Wet or gloved hands pull a pruning saw with up to 150 N through this soft covering on its nylon frame. Measured from the blade's pivot (x rearward, y up), the frame's core is 18 mm wide, or 5.5 mm behind the eye, with its back arching through (81, 54), (161, 68) and (237, 48) and its underside through (81, 24) and (153, 37), where a 9 mm groove stays open; a collar bounds the covering in front along (57, 5), (48.5, 21) and (61, 55), and a drop-shaped eye boss, 14.6 mm across at (231.2, 36.5) and 17.7 mm long with its tip toward (227.8, 31.2), passes through it. The core has 5 mm holes at (70, 33), (90, 40), (118, 48), (152, 53), (185, 50) and (213, 42) and a 4 mm one at (231, 47.5), screws with 6.6 mm heads enter the far side at (58, 24) and (203, 36.5), and the yearly need is 100,000.

A TPE of 60 Shore A, in a grade that bonds to nylon, is shot over the frame in a second mould. This needs no glue and no fitting. The covering is 24 mm wide, so it lies 3 mm thick on each side of the core, up to 9 mm behind the eye and about 2.5 mm over its back.

The bond carries most of the pull. The rubber also fills the holes in the core, and these pegs keep it from creeping along the frame. Those beside the groove have no heads, so they do not hold it down if the bond fails.

Sixteen slanted flutes on each side, 0.9 mm deep, give wet fingers an edge and still leave about 2 mm of rubber on the flat of the sides. Where their lower ends run out over the rounded lower edge, only about 0.9 mm is left. Six round grooves cross the back, 0.8 mm deep. The covering shuts off on the collar and round the eye, and two wells of 7.4 mm let the screws' heads through.

The model, in build123d:

```python
"""Grip.

The handle is the nylon frame. Its groove also takes a hand guard and, in the head, the blade's steel liner and a lock lever with a thumb pad.
Their sizes serve here only to draw that groove.
"""

import math
from functools import cache
from build123d import *

HEAD_W, HILT_W, SKIN = 18, 24, 2.5
HEAD_SLOPE = 24
HEAD = [(60, 15.8, 4), (48, 10.8, 4), (38.5, 6.6, 4), (28, 2.2, 4), (23, -0.3, 3.5), (19.5, -5, 4), (13.8, -10.5, 4), (7, -13.4, 4), (-0.5, -14.2, 4),
        (-9, -12, 4), (-17, -6.5, 4), (-24, 2, 4), (-27.2, 12, 4, "corner"), (-6, 21.4, 4), (18.5, 31.8, 4), (37, 38.5, 4), (52, 43.3, 4)]
HILT = [(80, 56.2, 10), (110, 64.2, 11), (138, 69.3, 11), (161, 70.7, 11), (184, 68.7, 11), (208, 63.2, 11), (226, 56.5, 10), (239, 50, 8), (244.5, 43, 7),
        (245.7, 35, 7), (243.3, 27, 7), (237, 19.8, 7), (225.5, 13.2, 6), (215, 10, 4.5), (210, 11.2, 3.5), (208.3, 16, 3.5), (208.2, 22.3, 4),
        (205.5, 26.7, 5), (195.5, 29.6, 7), (176, 33, 9), (153, 34.8, 9), (130, 33.1, 9), (105, 28.4, 9), (82, 21.4, 8)]
COLLAR = [(62, 13.7, 6), (53.5, 10.6, 4), (48.5, 10, 3), (45, 14, 3), (43.4, 21, 3), (46.8, 33.5, 3), (52, 44, 4), (58, 48, 6), (66, 51.5, 8)]
SEAM = [(61, 55), (48.5, 21), (57, 5)]  # between collar and grip
EYE, EYE_R, EYE_TIP, EYE_TIP_R = (231.2, 36.5), 7.2, (227.8, 31.2), 4
EYE_PROUD = 0.3
SLOT_HALF, SLIDE_DRAFT, DRAFT = 4.7, 0.5, 1.5  # the groove under the handle
WALL = 4  # over the groove
BOSS_D, PIN_BOSS_D = 14.8, 7.6
NOSE_LIP = [(-32, 6.5), (-7.9, 17.3), (-8, 26), (-32, 26)]  # closes the nose's top beside the liner
BUTT_WEB_FROM, BUTT_WEB_T = (225.5, 35.5), 5.5  # behind the eye the core is only a web
RIBS, RIB_T, RIB_GAP = (100, 131, 162, 193), 2.5, 0.2  # across the groove; their ends back the guard's top bar
ROOF_ENDS = [(44.5, 36.3), (222.5, 50.8)]  # of the groove
UNDER_EYE = [(223, 26.5), (230, 26.5), (239.5, 33), (252, 33)]
UNDER_SEAT = [(29.3, 11), (33, 11), (39.7, 14.5), (40, 22), (44.2, 22.5)]  # the wall round the lever's pocket
KEYS = [(70, 33, 5), (90, 40, 5), (118, 48, 5), (152, 53, 5), (185, 50, 5), (213, 42, 5), (231, 47.5, 4)]  # x, y, d: pegs keep the bonded grip from creeping
FLUTE_X, FLUTE_PITCH, FLUTE_SLANT, FLUTE_W, FLUTE_L, FLUTE_DEPTH = 59.4, 9.2, 25, 4.2, 27, 0.9
FLARE, FLARE_FROM = 25, 10.2  # the flutes' walls open toward the grip's crown
FLUTE_TOPS = [41, 45.5, 49, 52, 54, 55.5, 56.5, 56.5, 56.5, 55.5, 54.5, 53, 51.5, 49.5, 47, 44]
NOTCHES, NOTCH_X, NOTCH_PITCH, NOTCH_R, NOTCH_DEPTH = 6, 81.5, 28.2, 2.2, 0.8  # across the grip's back
GUARD = [(37, 6, 1.4), (46, -2.2, 24), (144, -20.2, 660), (247.5, -13.4, 11), (247.9, 27, 20), (245.7, 32.8, 1.5), (239.8, 32.8, 2), (230.3, 26.2, 2), (218, 26.2, 8),
         (211, 32, 8), (148, 47.5, 200), (62, 20.5, 20), (40.3, 15, 1.5), (40, 8, 0.5)]  # its top lies in the handle's groove
LUGS = [(58, 24), (203, 36.5)]
LUG_SEAT = 8.2
LUG_WELL = 7.4
PIN = (14, 22.4)
PRESS = 15  # degrees
SPRING_AT = (14.5, -1)
SPRING_D = 7
SPRING_L = 13
FAR = 100  # beyond any piece
LEVER = Pos(PIN) * Rot(Z=HEAD_SLOPE)
PRESSED = LEVER * Rot(Z=-PRESS)
GROOVE_WALL, POCKET_WALL = (Plane(Pos(Z=SLOT_HALF) * Rot(X=way * SLIDE_DRAFT)) for way in (-1, 1))


def polar(r, angle, centre=(0, 0)):
    return Vector(centre) + Vector(r, 0).rotate(Axis.Z, angle)


def at(place, x, y):
    return (place * Pos(x, y)).position


def rounded(rows):
    """A face from rows of x, y and corner radius."""
    with BuildSketch(mode=Mode.PRIVATE) as sketch:
        with BuildLine():
            FilletPolyline([r[:2] for r in rows], radius=[r[2] for r in rows], close=True)
        make_face()
    face = sketch.face()
    return face if face.normal_at().Z > 0 else -face


def inset(rows, depth, roll=0):
    """Clockwise rows moved inward by depth and by that share of their roll."""
    points, moved = [Vector(r[:2]) for r in rows], []
    for k, (p, row) in enumerate(zip(points, rows)):
        a, b = (p - points[k - 1]).normalized(), (points[(k + 1) % len(rows)] - p).normalized()
        way = (a + b).normalized().rotate(Axis.Z, -90) / (a.dot((a + b).normalized()) if row[3:] else 1)
        q = p + way * (depth + roll * row[2])
        moved.append((q.X, q.Y, *row[2:]))
    return moved


def pillow(rows, width, fullness, depth=0):
    """The upper half of a body whose edge rolls from its outline over to a flat top. Fullness: 2 an ellipse, 4 nearly square."""
    corner = next((k for k, r in enumerate(rows) if r[3:]), None)
    rows = rows[corner:] + rows[:corner] if corner else rows
    knots = [0]
    for a, b in zip(rows, rows[1:] + rows[:1]):
        knots.append(knots[-1] + math.dist(a[:2], b[:2]))
    levels = []
    for angle in range(0, 91, 10):
        c, s = math.cos(math.radians(angle)), math.sin(math.radians(angle))
        reach = (c**fullness + s**fullness) ** (-1 / fullness)
        z = (width / 2 - depth) * s * reach
        points = [(*r[:2], z) for r in inset(rows, depth + z * math.tan(math.radians(DRAFT)), 1 - c * reach)]
        closed = points if corner is None else points + points[:1]
        levels.append(Wire([Edge.make_spline(closed, periodic=corner is None, parameters=knots)]))
    return Solid.make_loft(levels)


def slab(face, wall):
    """What a slide leaves: the face, as thick as from the middle plane to its drafted wall."""
    return Solid.extrude(face, (0, 0, HILT_W)).split(wall, keep=Keep.BOTTOM)


def drafted(face, height, angle):
    """A prism that narrows upward by the angle, or widens if it is negative."""
    prism = Solid.extrude(face, (0, 0, height))
    return prism.draft(prism.faces().filter_by(Plane.XY, reverse=True), Plane.XY, angle)


def polygon(points):
    return Face(Wire.make_polygon(points))


@cache
def core():
    """Head and the grip's core, one body."""
    rows = [(x, y, 0.75 * roll) for x, y, roll in inset(HILT + COLLAR, SKIN)[: len(HILT)]]
    relief = Pos(*BUTT_WEB_FROM, BUTT_WEB_T / 2) * drafted(polygon([(0, 0), (30, 0), (30, 30), (0, 30)]), HEAD_W, -DRAFT)
    return pillow(HEAD + rows, HEAD_W, 4) - relief


@cache
def hilt(depth=0):
    """The outside of collar and grip."""
    return pillow(HILT + COLLAR, HILT_W, 2.5, depth)


def ahead_of_seam():
    return Solid.extrude_taper(polygon([(0, SEAM[-1][1]), *SEAM[::-1], (0, SEAM[0][1])]), (0, 0, HILT_W), DRAFT)


def teardrop(depth=0):
    with BuildSketch(mode=Mode.PRIVATE) as sketch:
        r, tip_r = EYE_R - depth, EYE_TIP_R - depth
        axis = Vector(EYE_TIP) - Vector(EYE)
        heading, spread = math.degrees(math.atan2(axis.Y, axis.X)), math.degrees(math.acos((r - tip_r) / axis.length))
        with BuildLine():
            top = CenterArc(EYE, r, heading + spread, 360 - 2 * spread)
            tip = CenterArc(EYE_TIP, tip_r, heading - spread, 2 * spread)
            Line(top @ 1, tip @ 0)
            Line(tip @ 1, top @ 0)
        make_face()
    return sketch.face()


def eye_boss():
    return Solid.extrude_taper(teardrop(-0.1), (0, 0, HILT_W / 2 + EYE_PROUD), 0.6)


def pocket_floor():
    """Through the middle of both bosses, then over the spring's seat and the ledge that stops the pressed pad."""
    seat = [at(LEVER, SPRING_AT[0] + side * (SPRING_D / 2 + 0.8), SPRING_AT[1] - SPRING_L) for side in (-1, 1)]
    ledge = [at(PRESSED, x, SPRING_AT[1]) for x in (23.5, 27)]
    middles = [Vector(centre) + (side * d / 2, 0) for centre, d in (((0, 0), BOSS_D + 0.2), (PIN, PIN_BOSS_D + 0.2)) for side in (-1, 1)]
    return [*middles, *seat, *ledge]


def cross_ribs():
    """"""
    seat = Pos(Y=RIB_GAP) * rounded(GUARD)
    ribs = [polygon([(x - RIB_T / 2, 20), (x + RIB_T / 2, 20), (x + RIB_T / 2 + 0.6, 70), (x - RIB_T / 2 - 0.6, 70)]) for x in RIBS]
    return [(rib - seat).faces().sort_by(Axis.Y)[-1] for rib in ribs]


@cache
def handle_groove():
    """Open to the underside"""
    front, *shut_off = pocket_floor()[:5]
    mouth = [(UNDER_EYE[-1][0] + 2, -FAR), (NOSE_LIP[-1][0] - 3, -FAR), NOSE_LIP[-1], (front.X + 0.5, NOSE_LIP[-1][1])]
    roof = [ROOF_ENDS[0], *(r[:2] for r in inset(HILT + COLLAR, SKIN + WALL)[:6]), ROOF_ENDS[1]]
    with BuildSketch() as outline:
        with BuildLine():
            Spline(roof)
            Polyline(roof[-1], *UNDER_EYE, *mouth, front + (0.5, 0), *shut_off, *UNDER_SEAT, roof[0])
        make_face()
        add(cross_ribs(), mode=Mode.SUBTRACT)
    return slab(outline.face(), GROOVE_WALL)


def key_pegs():
    return [Solid.make_cone(d / 2 - 0.15, d / 2 + 0.15, HEAD_W / 2 + 1, Plane(origin=(x, y))) for x, y, d in KEYS]


def screw_wells():
    """Through the grip and into the far cheek"""
    return [Solid.make_cone(LUG_WELL / 2, LUG_WELL / 2 + 0.2, HILT_W / 3, Plane(origin=(*lug, -LUG_SEAT), z_dir=(0, 0, -1))) for lug in LUGS]


def cross_notch(x):
    """A round groove over the grip's back, which runs out on its side."""
    path = []
    for z, depth in ((0.01, NOTCH_DEPTH), (3, NOTCH_DEPTH), (6, NOTCH_DEPTH), (8.5, NOTCH_DEPTH), (10.3, NOTCH_DEPTH), (11.5, -0.6)):
        point, normal = hilt().find_intersection_points(Axis((x, FAR, z), (0, -1, 0)))[0]
        path.append(point + normal * (NOTCH_R - depth))
    path = Edge.make_spline([path[0] - (0, 0, 2), *path])
    return Solid.sweep(Face(Wire.make_circle(NOTCH_R, Plane(path @ 0, z_dir=path % 0))), path)


@cache
def fluted_hilt():
    with BuildSketch() as flutes:
        for k, y in enumerate(FLUTE_TOPS):
            top = Vector(FLUTE_X + k * FLUTE_PITCH + y * math.tan(math.radians(FLUTE_SLANT)), y)
            SlotCenterPoint(polar(FLUTE_L / 2, 270 - FLUTE_SLANT, top), top, FLUTE_W)
    with BuildPart() as body:
        add(hilt())
        extrude(flutes.sketch, FLARE_FROM, mode=Mode.SUBTRACT)
        add([Pos(Z=FLARE_FROM) * drafted(flute, 2, -FLARE) for flute in flutes.faces()], mode=Mode.SUBTRACT)
        add(hilt(FLUTE_DEPTH))
        add([cross_notch(NOTCH_X + k * NOTCH_PITCH) for k in range(NOTCHES)], mode=Mode.SUBTRACT)
    return body.part


@cache
def make_grip():
    with BuildPart() as grip:
        add(fluted_hilt())
        add([ahead_of_seam(), core()], mode=Mode.SUBTRACT)
        add(key_pegs())
        add([handle_groove(), eye_boss()], mode=Mode.SUBTRACT)
        mirror(about=Plane.XY)
        add(screw_wells(), mode=Mode.SUBTRACT)
    return grip.part


result = make_grip()
```
